One part should hold a robot vacuum's dust bin and fan, and close the chassis's air ducts from above.

Datum: bin centre, and the tops of the chassis's screw bosses as height 0; y to the rear, mm.
- Bosses: (±68, -50), (±68, 50), (2, 84), ST2.9.
- Ducts below: 55 x 11 at (0, -30.5), and 32 wide from (0, 0) to (-40, 90); their walls end at -1, sealed by 1.5 foam.
- Bin: 141 x 100, corners 26, underside at 4.5. Air enters it through a 55° slot, radii 27 to 36, at the front, and leaves by a 22 hole in the middle. Both have 3 thick foam rings.
- Bin magnets, 8 x 3, at (±52, 0).
- Bin catches, front and rear: 16 wide, out to 55, down to 23.
- Bin key, a rib on its front at x = -30: 2.4 wide, out to 53.2, down to 21.
- Impeller: 58 across at (-40, 90), heights 3.8 to 14, eye 27.
- Exhaust: 23 x 17 at (2, 117.5).
- Fan cover: underside at 16.5, ST2.2 screws at (-13.5, 66.8), (-65.5, 64.5), (-73, 110), (11, 105.4).
- Deck above at 37.
- 50,000 a year.

Tub and fan housing share a floor, so there is one sealed joint to the chassis and no pipe between them. Injection-moulded PBT-GF30 is stiff enough to press that floor on its foam between the screws. Its glass fibres make it warp as it cools, though, and the foam is squeezed by only 0.5 mm, so the first mouldings must be measured: the floor has to be flat within 0.3 mm along the ducts.

The floor is 2.5 mm thick and extends over the duct and the exhaust. The tub's walls are 2.2 to 3 mm thick, with draft, and leave 1 mm round the bin at the top.

Four pads hold the bin 2 mm above the floor, which squeezes the 3 mm foam rings by a third. Two posts hold magnets 0.2 mm below the bin's, so the magnets never carry it.

The fan's scroll is 14 mm high inside. Its wall starts 2.8 mm from the impeller at the tongue and widens toward the exhaust. The four bosses for the fan's cover end level with its rim.

Notches at front and rear make room for the bin's catches, and a narrow one at the front takes its key, so the bin goes in one way only.

The model, in build123d:

```python
"""Bin well. The bin's tub and the fan's scroll; their common floor roofs the chassis duct.

The origin lies 12 ahead of the bin's centre and 21 below the tops of the chassis's screw bosses.
"""

from math import asin, degrees, radians, tan
from build123d import *

WALL = 3.0
DRAFT = 1.0
FINE_DRAFT = 0.6
COVE = 1.2
BIG_CLEAR = 3.2
BOSS = 4.6
PILOT = 1.7
DECK_Z = 61
MOUTH = (55, 11)
MOUTH_Y = -18.5
DUCT_WIDE = 32
DUCT_WALL = 2.5
BIN_SIZE = (141, 100)
BIN_ROUND = 26
BIN_Y = 12
BIN_Z = 25.5
WELL_Z, WELL_FLOOR, WELL_WALL, WELL_PLAY = 21, 23.5, 2.4, 1
WELL_SCREWS = [(68, -38), (-68, -38), (68, 62), (-68, 62), (2, 96)]
INLET_RS, INLET_ARC, OUTLET_D = (27, 36), 55, 22
HOOK_WIDE = 16
HOOK_TAIL = (55, 44)
BIN_KEY_X, BIN_KEY, BIN_KEY_Z = -30, (2.4, 3.2), 42  # a rib on its front lets the bin go in one way only
MAGNET, MAGNET_X, MAGNET_GAP = (8, 3), 52, 0.2  # two pairs, 9 N each, hold the bin down against the 7 N of its gaskets
FAN_X = -40
FAN_Y = 102
EYE_D = 27
IMPELLER_R = 29
SCROLL_TOP = 37.5
SCROLL_WALL = 2
FAN_SCREWS = [(-13.5, 78.8), (-65.5, 76.5), (-73, 122), (11, 117.4)]
EXHAUST_AT, EXHAUST = (2, 129.5), (23, 17)
UP = (Align.CENTER, Align.CENTER, Align.MIN)
SIDES = (1, -1)


def level(z):
    return Plane.XY.offset(z)


def lean(high, draft=DRAFT):
    return abs(high) * tan(radians(draft))


def posts(points, d, root, tip, mode=Mode.ADD, draft=FINE_DRAFT):
    """Round drafted bosses or pockets, d across at the tip."""
    radii = (d / 2 + lean(tip - root, draft), d / 2)
    with Locations(*[(x, y, min(root, tip)) for x, y in points]):
        Cone(*(radii if tip > root else radii[::-1]), abs(tip - root), align=UP, mode=mode)


def holes(points, d, z0, z1):
    with Locations(*[(x, y, min(z0, z1)) for x, y in points]):
        Cylinder(d / 2, abs(z1 - z0), align=UP, mode=Mode.SUBTRACT)


def downward(outline, top, bottom, draft=FINE_DRAFT, mode=Mode.ADD):
    """Extrudes an outline from top down to bottom, narrowing by draft."""
    solid = extrude(level(top) * outline, amount=top - bottom, taper=draft, mode=Mode.PRIVATE)
    add(solid.mirror(level(top)), mode=mode)


def tub(outline, top, bottom, rounding, draft=FINE_DRAFT):
    """The same as a solid, with its bottom edges rounded."""
    with BuildPart() as solid:
        downward(outline, top, bottom, draft)
        fillet(solid.edges().group_by(Axis.Z)[0], rounding)
    return solid.part


def sector(inner, outer, middle, arc, rounding=0):
    """The outline of a part of a ring."""
    with BuildSketch() as outline:
        with BuildLine():
            ends = [CenterArc((0, 0), r, middle - arc / 2, arc) for r in (inner, outer)]
            Line(ends[0] @ 0, ends[1] @ 0)
            Line(ends[0] @ 1, ends[1] @ 1)
        make_face()
        if rounding:
            fillet(outline.vertices(), rounding)
    return outline.sketch


DECK_UNDER = DECK_Z - WALL
MAGNETS, WELL_MAGNET_Z = [(s * MAGNET_X, BIN_Y) for s in SIDES], BIN_Z - MAGNET_GAP - MAGNET[1]


def bin_outline(more):
    with BuildSketch() as outline:
        with Locations((0, BIN_Y)):
            RectangleRounded(BIN_SIZE[0] + 2 * more, BIN_SIZE[1] + 2 * more, BIN_ROUND + more)
    return outline.sketch


def key_outline(more):
    """The bin's key, which starts within its front wall."""
    with BuildSketch() as outline:
        with Locations((BIN_KEY_X, BIN_Y - BIN_SIZE[1] / 2 + 1.5)):
            Rectangle(BIN_KEY[0] + 2 * more, BIN_KEY[1] + more + 1.5, align=(Align.CENTER, Align.MAX))
    return outline.sketch


def duct_outline(more):
    """The mouth's duct, and the duct from the bin's outlet to the fan's eye."""
    with BuildSketch() as mouth:
        with Locations((0, MOUTH_Y)):
            RectangleRounded(MOUTH[0] + 2 * more, MOUTH[1] + 2 * more, 3 + more)
    with BuildSketch() as duct:
        SlotCenterPoint((FAN_X / 2, (BIN_Y + FAN_Y) / 2), (FAN_X, FAN_Y), DUCT_WIDE + 2 * more)
    return mouth.sketch, duct.sketch


def inlet_outline(more):
    middle = sum(INLET_RS) / 2
    with BuildSketch() as outline:
        with Locations((0, BIN_Y)):
            add(sector(INLET_RS[0] - more, INLET_RS[1] + more, 270, INLET_ARC + 2 * degrees(more / middle), 1.5 + more / 2))
    return outline.sketch


def scroll_outline(more):
    """The fan's scroll, which widens clockwise from its tongue to the exhaust."""
    first, second, third = IMPELLER_R + 2.8 + more, IMPELLER_R + 5.5 + more, IMPELLER_R + 6.3 + more
    south, east = EXHAUST_AT[1] - EXHAUST[1] / 2 - more, EXHAUST_AT[0] + EXHAUST[0] / 2 + more
    tongue = degrees(asin((south - FAN_Y) / first))
    with BuildSketch() as outline:
        with BuildLine():
            wide = CenterArc((FAN_X + third - second, FAN_Y + second - first), third, 90, 90)
            CenterArc((FAN_X, FAN_Y + second - first), second, 180, 90)
            narrow = CenterArc((FAN_X, FAN_Y), first, 270, 90 + tongue)
            Polyline(narrow @ 1, (east, south), (east, (wide @ 0).Y), wide @ 0)
        make_face()
        fillet(outline.vertices().group_by(Axis.X)[-1], 1.8 + more)
    return outline.sketch


top = DECK_UNDER - 0.2
with BuildPart() as well:
    extrude(level(WELL_Z) * bin_outline(WELL_PLAY + WELL_WALL + 0.2), amount=top - WELL_Z, taper=FINE_DRAFT)
    extrude(level(WELL_Z) * scroll_outline(SCROLL_WALL + 0.15), amount=SCROLL_TOP - WELL_Z, taper=FINE_DRAFT)
    with BuildSketch(level(WELL_Z)):
        add(duct_outline(DUCT_WALL + 2)[1])
        with Locations(EXHAUST_AT):
            RectangleRounded(EXHAUST[0] + 5, EXHAUST[1] + 5, 3)
        for x, y in WELL_SCREWS:
            SlotCenterPoint((x - 5 * (1 if x > 0 else -1), y + 2 * (1 if y < 0 else -1)), (x, y), 8)
    extrude(amount=WELL_FLOOR - WELL_Z)
    posts(FAN_SCREWS, BOSS, WELL_Z, SCROLL_TOP)
    add([tub(bin_outline(WELL_PLAY), top, WELL_FLOOR, COVE), tub(scroll_outline(0), SCROLL_TOP, WELL_FLOOR, SCROLL_WALL / 2)], mode=Mode.SUBTRACT)
    with BuildSketch(level(WELL_FLOOR)):  # pads that the bin stands on
        with Locations((0, BIN_Y)), GridLocations(100, 66, 2, 2):
            SlotOverall(14, 2)
    extrude(amount=BIN_Z - WELL_FLOOR)
    posts(MAGNETS, MAGNET[0] + 3.4, WELL_FLOOR, BIN_Z - MAGNET_GAP)
    holes(MAGNETS, MAGNET[0] + 0.1, WELL_MAGNET_Z, BIN_Z)
    with BuildSketch(level(WELL_Z)):
        add(inlet_outline(0))
        with Locations((0, BIN_Y)):
            Circle(OUTLET_D / 2)
        with Locations((FAN_X, FAN_Y)):
            Circle(EYE_D / 2)
        with Locations(EXHAUST_AT):
            RectangleRounded(EXHAUST[0] - 1, EXHAUST[1] - 1, 1)
    extrude(amount=WELL_FLOOR - WELL_Z + 0.5, mode=Mode.SUBTRACT)
    with BuildSketch(level(top)):  # room for the bin's catches
        with Locations((0, BIN_Y)):
            Rectangle(HOOK_WIDE + 6, BIN_SIZE[1] + 10)
    extrude(amount=HOOK_TAIL[1] - 1 - top, taper=FINE_DRAFT, mode=Mode.SUBTRACT)
    downward(key_outline(WELL_PLAY + 0.3), top, BIN_KEY_Z - 1, mode=Mode.SUBTRACT)
    holes(WELL_SCREWS, BIG_CLEAR, WELL_Z, WELL_FLOOR)
    holes(FAN_SCREWS, PILOT, SCROLL_TOP, SCROLL_TOP - 7)

result = well.part
```
